A brake disc 40.6 mm across, pressed with 42 N, needs a fixed plate to rub against. Take the rubbing face as datum. Three M2 screws come up through it on a 45 mm circle at 30°, 150° and 270°, each inside a 3.8 mm sleeve that ends at this face; their tips reach 2 mm beyond it. The brake is screwed together on the bench, before it goes into the case. A rotor with corners 28.4 mm across turns through the middle. The motor's windings begin 3 mm above the face, and bosses in the case round it leave 55 mm free. The plate takes 0.19 N·m of braking torque. 2,000 a year, indoors and dry.

The part is flat, so it is cut by laser from DC01 sheet, which needs no die at 2,000 a year, and then nickel plated against rust.

M2 nuts are 1.6 mm high and would leave only 0.4 mm of the screws' length for a plate, so the plate itself carries the M2 threads. At 2 mm thick it gives five turns of thread, ends level with the screw tips and stays 1 mm below the windings.

The disc part is 41.6 mm across, 0.5 mm past the friction disc all round. A 30 mm bore clears the rotor's corners by 0.8 mm. Three ears 6.4 mm wide carry the screws and reach 25.7 mm from the centre, inside the 27.5 that the case allows. They run into the disc with 1.5 mm radii.

CAD program (build123d, mm):

```python
"""Counterplate."""

import math
from build123d import *

BRAKE_PCD = 45
COUNTERPLATE_T = 2
BRAKE_PLATE_BORE = 30
DISC_D = 40.6
TIE_ANGLES = [30, 150, 270]
EAR_W = 6.4
EAR_BLEND = 1.5


def around(pcd, angles, z=0):
    """Places on a pitch circle, each with its x pointing outward."""
    return [Rot(0, 0, a) * Pos(pcd / 2, 0, z) for a in angles]


def tapped_through(size):
    Hole(size / 2)


def corners_at(sketch, d):
    """The corners in which other edges meet the circle of diameter d."""
    return [v for v in sketch.vertices() if abs(math.hypot(v.X, v.Y) - d / 2) < 1e-3 and abs(v.Y) > 1e-3]


def eared_disc(d, angles):
    """A disc with an ear for each screw on the brake's pitch circle."""
    with BuildSketch() as sketch:
        Circle(d / 2)
        with Locations(*around(BRAKE_PCD - EAR_W, angles)):
            SlotCenterToCenter(EAR_W, EAR_W)
        fillet(corners_at(sketch, d), EAR_BLEND)
    return sketch.sketch


with BuildPart() as plate:
    extrude(eared_disc(DISC_D + 1, TIE_ANGLES), COUNTERPLATE_T)
    Hole(BRAKE_PLATE_BORE / 2)
    with Locations(*around(BRAKE_PCD, TIE_ANGLES)):
        tapped_through(2)

result = plate.part
```
